- A valve body is baked at 150 °C while the aluminium housing of its drive should stay cool. The two are screwed together across an 8 mm gap, and this part fills the gap at each screw.
- Datum: the axis of the shaft that crosses the gap. On each side there is an M8 screw at 23 and a 5 mm dowel at 30, 8 up.
- The body's face is 26 high and ends 34.5 from the axis on one side, 36.5 on the other.
- The housing's seat is a pocket 72 wide and 32 high, with a 29 mm opening in its middle. A sleeve 22 across passes through.
- Load: the screw's clamping force, about 15 kN. The housing must stay square to the shaft.
- Two per valve, 400 a year.

The part must insulate and still carry a tight screw. Plastics that creep at 150 °C would lose the preload, so it is glass-epoxy laminate: G10, bought in the hot-strength grade G11 for 180 °C.

Each pad is a block of 23 × 25 × 8 mm. It starts 12 mm from the axis, 1 mm clear of the sleeve, and ends at 35, inside the pocket. Less its holes and the edge that overhangs the housing's opening, it bears on about 455 mm², so 15 kN presses it with some 33 MPa. Its full section passes 480 mm² × 0.3 W/(m K) / 8 mm = 0.02 W/K.

The holes are 9 mm for the screw and 5.2 for the dowel. Turned over, the same pad fits the other side, so there is one drawing. Pads are milled from sheet, both of a pair to one thickness, because a difference would tilt the drive. The corners have a 3 mm radius.

The model, in OpenSCAD:

```openscad
// Heat pad.

$fn = 96;

CLEAR_8 = 9;
NECK_SCREWS = [[-23, 0], [23, 0]];
NECK_DOWELS = [[-30, 8], [30, 8]];  // take the drive's torque back into the body
// two pads on the flat keep a bake's heat from the drive
PAD_Y = 23.5;
PAD_W = 23;
PAD_H = 25;
PAD_T = 8;
PAD_R = 3;
PAD_DOWEL_HOLE = 5.2;

eps = 0.01;

module hole(place, d) {
    translate([place[0], place[1], -eps])
        cylinder(d = d, h = PAD_T + 2 * eps);
}

module pad() {
    difference() {
        translate([PAD_Y, 0, 0])
            linear_extrude(height = PAD_T)
                offset(r = PAD_R)
                    square([PAD_W - 2 * PAD_R, PAD_H - 2 * PAD_R], center = true);
        hole(NECK_SCREWS[1], CLEAR_8);
        hole(NECK_DOWELS[1], PAD_DOWEL_HOLE);
    }
}

pad();
```
